The stern of a pool robot sits a little low, and there is an empty, flooded gap behind each side cover. Fill it with something that lifts: at least 45 cm³ a side, all below the water line at z 73.

Datum: x forward, z up from the soles, in mm. The gap lies between the hull's flat side and the cover's curved inside. It is 11 wide at z 35, 10.2 at z 50 and 9 at z 68. It ends forward at a rib whose face is at x -42. Aft, the hull's flat side ends at x -169 at z 27, and higher up a wheel's bracket begins at x -175.8, from z 66.5. A cover screw boss, 7 across, crosses the gap at x -80, z 50.

The part goes on before the cover and must stay put while the cover is fitted. The same part serves both sides; 100,000 a year.

No mould is needed to fill a flat gap. Closed-cell foam sheet, cut on a steel-rule die, does not soak up water, and its sticky back holds it to the hull until the cover is on.

I choose a 10 mm sheet. The gap is 11 mm low down and 9 near the top, so the cover squeezes the upper edge by about 1 mm and clamps the pad for good.

The outline is a rectangle from x -43 to -168, between z 30 and 70. Its aft end stays on the hull's flat side and 7.8 clear of the wheel's bracket. A 10 mm hole at mid-height passes the 7 mm boss with 1.5 all round.

That leaves about 4,900 mm², or 49 cm³. A lower edge at z 27 and an end slanted along the hull would give 54 cm³, but such a pad serves one side only: turned over to fit the other, it has its adhesive against the cover, and nothing holds it to the hull. Turned end for end, with the same face to the hull, the rectangle fits both sides, and its 49 cm³ is still enough.

CAD program (CadQuery, mm):

```python
"""Cover float. Closed-cell foam with a sticky back; a boss of the side cover passes it.

Drawn lying flat: x is the robot's x, y its height above the soles, and z runs through the sheet.
"""

import cadquery as cq

COVER_SCREWS = [(-144, 84), (-80, 50), (-5, 70), (150, 48), (150, 70)]
COVER_FLOAT, COVER_FLOAT_T = [(-168, 30, 4), (-43, 30, 4), (-43, 70, 4), (-168, 70, 4)], 10  # foam sheet behind each side cover; even about the boss's height, so that it fits both sides

pad = (
    cq.Workplane("XY")
    .polyline([(x, y) for x, y, _ in COVER_FLOAT])
    .close()
    .extrude(COVER_FLOAT_T)
    .edges("|Z")
    .fillet(COVER_FLOAT[0][2])
)

result = pad.cut(
    cq.Workplane("XY")
    .moveTo(*COVER_SCREWS[1])
    .circle(COVER_FLOAT_T / 2)
    .extrude(COVER_FLOAT_T)
)
```
